This housing encloses a robot wheel's last gear stage and is also the wheel's swinging suspension arm. Datum: the axle's axis on the lid's joint face; x toward the spring, y up, z toward the wheel.

- Axle bearing 17 x 40 x 12, from z 28 to 40.
- Gear 75 mm over its teeth on the axle; pinion 39 mm over its teeth at x 54. Both end below z 28.
- Pivot pin 12 mm at (-115, -35), in flanged bushes of 14 mm outside and 1 mm flange. Frame lugs face each other at z -1.3 and 43.3.
- Coil spring, 30 mm outside, standing at (108, -13), z 21. An 8 mm stop bolt runs down its middle. Swing +-5 degrees.
- Lid: M4 screws at (-18, +-40) and (32, +-36.5); 4 mm dowels at (-44, 0) and (83, 0).
- Wheel rim from z 46.
- Worst load 750 N at the tyre, 390 N at the spring.
- Grease inside, dust outside; 60 a year.

The wheel's bearing, the pivot and the lid that holds the motor must stay true to each other under load, so one rigid piece carries them all. At 60 a year a casting pattern is hard to repay; I mill it from 6061-T6 plate.

It is 42 mm thick, which leaves 4 mm to the wheel and fits the bush flanges between the lugs with 0.3 mm a side. The gear room is 28 mm deep and clears the teeth by 2 mm all round. Outside radii of 48 and 36 mm leave walls of 8.5 and 14.5 mm, enough for the lid's M4 threads and dowels.

The bearing drops in from the gear side against a 2 mm shoulder. Tapering flanks join the axle's boss to the pivot eye.

On the other side a nose carries the spring in a 32 mm seat with a 3 mm lip. At its root it is 13 mm high. There 390 N at 22 mm gives about 7 MPa. The stop bolt's hole is a 14 x 10 mm slot, because the nose moves in an arc.

The model, in OpenSCAD:

```openscad
// Right gear case.

$fn = 192;

M4_PITCH = 0.7;  // ISO 261 coarse thread
M4_TAP_DRILL = 3.3;
LEAD_IN = 0.5;  // chamfer at bores, spigots and shaft ends
PRESS = 0.03;
SNUG = 0.02;
FLOAT = 0.015;
TUBE = 25;
CROSS_Y = 115;
WHEEL_D = 150;
CASE_T = 42;
CASE_DEEP = 28;
CASE_R = 48;  // round the gear
CASE_TAIL_R = 36;  // round the pinion
PIVOT_Z = 40;  // both arms pivot low under the rear cross tube, so that traction shifts little load, and the same on both wheels
CASE_NOSE = 126;  // the nose carries the spring
NOSE_TOP = 3;
NOSE_BOTTOM = 10;
DRIVE_MODULE = 1.5;
PINION_TEETH = 24;
GEAR_TEETH = 48;
MOTOR_X = DRIVE_MODULE * (PINION_TEETH + GEAR_TEETH) / 2;
AXLE_BEARING = [17, 40, 12];  // 6203-2RS
AXLE_SEAT = AXLE_BEARING[1] + FLOAT;  // H7 for the standing outer ring
BEARING_SHOULDER = 34;  // the shoulder clears the inner ring
WHEEL_Z = CASE_DEEP + AXLE_BEARING[2];
BUSH_OD = 14;
SPRING_Y = 108;  // under the front cross tube
SPRING_Z = 62;
SPRING_SEAT = [32, 13];
STOP_BOLT_SLOT = [14, 10];
BLEND_R = 8.5;

CASE_SCREWS = [[-18, 40], [-18, -40], [32, 36.5], [32, -36.5]];  // their heads lie outside the sweep of the other arm's motor
CASE_DOWELS = [[-44, 0], [83, 0]];
PIVOT = [-CROSS_Y, PIVOT_Z - WHEEL_D / 2];
SPRING_AT = [SPRING_Y, SPRING_Z - WHEEL_D / 2, CASE_T / 2];
POINT = 0.3;  // height of a 118 degree drill point, in diameters
eps = 0.01;

// A blind hole up from z = 0, with the deeper pilot drill and its point.
module blind_hole(d, depth, pilot, deep) {
    rotate_extrude()
        polygon([
            [0, -eps], [d / 2, -eps], [d / 2, depth],
            [pilot / 2, depth], [pilot / 2, deep], [0, deep + POINT * pilot]
        ]);
}

module disc(d, z0, z1, at = [0, 0]) {
    translate([at[0], at[1], z0])
        cylinder(d = d, h = z1 - z0);
}

// The outline round two circles.
module tangent_discs(r0, at, r1) {
    hull() {
        circle(r0);
        translate(at) circle(r1);
    }
}

module plan() {
    // blends the nose into the round of the pinion
    offset(r = -BLEND_R) offset(delta = BLEND_R) {
        tangent_discs(CASE_R, [MOTOR_X, 0], CASE_TAIL_R);
        tangent_discs(CASE_R, PIVOT, TUBE / 2);
        translate([0, SPRING_AT[1] - NOSE_BOTTOM])
            square([CASE_NOSE, NOSE_TOP + NOSE_BOTTOM]);
    }
}

module axle_bore() {
    seat = AXLE_SEAT / 2;
    rotate_extrude()
        polygon([
            [0, CASE_DEEP - eps],
            [seat + LEAD_IN, CASE_DEEP - eps],
            [seat + LEAD_IN, CASE_DEEP],
            [seat, CASE_DEEP + LEAD_IN],
            [seat, WHEEL_Z],
            [BEARING_SHOULDER / 2, WHEEL_Z],
            [BEARING_SHOULDER / 2, CASE_T + eps],
            [0, CASE_T + eps]
        ]);
}

// The nose moves toward the pivot as it rises, so the slot lies a little beyond the spring's axis.
module stop_bolt_slot() {
    reach = (STOP_BOLT_SLOT[0] - STOP_BOLT_SLOT[1]) / 2;
    translate(SPRING_AT + [1, eps, 0])
        rotate([90, 0, 0])
            linear_extrude(NOSE_BOTTOM + 2 * eps)
                hull()
                    for (x = [-reach, reach])
                        translate([x, 0]) circle(d = STOP_BOLT_SLOT[1]);
}

difference() {
    linear_extrude(CASE_T) plan();

    // the greased room of the gears
    for (g = [[0, GEAR_TEETH], [MOTOR_X, PINION_TEETH]])
        disc(DRIVE_MODULE * (g[1] + 2) + 4, -eps, CASE_DEEP, [g[0], 0]);
    axle_bore();

    translate(SPRING_AT)
        rotate([-90, 0, 0])
            cylinder(d = SPRING_SEAT[0], h = SPRING_SEAT[1]);
    stop_bolt_slot();

    for (p = CASE_SCREWS)
        translate(p) blind_hole(4, 12, M4_TAP_DRILL, 12 + 2 * M4_PITCH);
    for (p = CASE_DOWELS)
        translate(p) blind_hole(4 - SNUG, 6, 3.8, 6.8);
    disc(BUSH_OD - PRESS, -eps, CASE_T + eps, PIVOT);
}
```
